Twenty M3 cap screws close the bearing of a robot-joint reducer. Their heads must not turn directly on the hardened, ground bearing ring, and the ring's thin seal boss needs guarding from knocks by the key.

Measured from the bearing ring's outer face:
- the boss is 68 mm across and 5.5 mm high, with a 2 mm wall and a 0.5 mm radius at its foot;
- the screws stand on a 78.5 mm circle, sixteen evenly spaced and four at 56.25° and every 90° on; their heads are 5.5 mm across;
- the bearing ring is 85 mm across, and nothing may overhang it;
- the shaft seal at the boss's end stays free.

Each screw pulls with about 4 kN. The part is in view, in workshop air with an oil film. Yearly need: 2,000.

One ring under all twenty heads is quicker to place than twenty washers. It is turned from C45 tube, drilled and blackened.

The flange is 1 mm thick and 84 mm across, which just reaches the outer edge of the heads. A head's bearing face may be as small as 5.07 mm across, which leaves 11.1 mm² round the 3.4 mm hole, so 4 kN gives about 360 MPa, which C45 stands without hardening.

A collar 71 mm across rises round the boss and guards its side. The ring is 5 mm high in all and stops 0.5 mm short of the boss's end, so the seal stays free. Its outside leaves 1 mm to the screw heads.

The 68.2 mm bore slips over the boss with 0.1 mm all round, and a 0.5 mm chamfer clears the radius at the boss's foot. The holes are 3.4 mm, the normal clearance for M3.

The model, in CadQuery:

```python
"""End ring. The bearing ring's outer face is at z = -40.5; flange and collar rise from it toward -z, the rear."""

import cadquery as cq

BREAK, CHAMFER, ROOT = 0.3, 0.5, 0.5  # ROOT: the radius of an inside corner
CLEAR = {3: 3.4, 4: 4.5, 5: 5.5, 6: 6.6}  # ISO 273
SEAL_RING_Z = -40.5
SEAL_BOSS_D = 68
END_RING_D, END_RING_T, END_COLLAR_D, END_COLLAR_Z = 84, 1, 71, -45.5
RING_PCD = 78.5
RING_SCREWS = 16
TIE_SCREWS = 4
TIE_ANGLE = 56.25
END_RING_Z, END_RING_BORE = SEAL_RING_Z - END_RING_T, SEAL_BOSS_D + 0.2

ring = (
    cq.Workplane("XZ")
    .moveTo(END_RING_BORE / 2, SEAL_RING_Z - CHAMFER)
    .lineTo(END_RING_BORE / 2 + CHAMFER, SEAL_RING_Z)
    .lineTo(END_RING_D / 2, SEAL_RING_Z)
    .lineTo(END_RING_D / 2, END_RING_Z + 0.2)
    .lineTo(END_RING_D / 2 - 0.2, END_RING_Z)
    .lineTo(END_COLLAR_D / 2 + ROOT, END_RING_Z)
    .tangentArcPoint((-ROOT, -ROOT))
    .lineTo(END_COLLAR_D / 2, END_COLLAR_Z + BREAK)
    .lineTo(END_COLLAR_D / 2 - BREAK, END_COLLAR_Z)
    .lineTo(END_RING_BORE / 2, END_COLLAR_Z)
    .close()
    .revolve(360, (0, 0, 0), (0, 1, 0))
)

result = (
    ring.copyWorkplane(cq.Workplane("XY", origin=(0, 0, SEAL_RING_Z)))
    .polarArray(RING_PCD / 2, 0, 360, RING_SCREWS)
    .hole(CLEAR[3])
    .polarArray(RING_PCD / 2, TIE_ANGLE, 360, TIE_SCREWS)
    .hole(CLEAR[3])
)
```
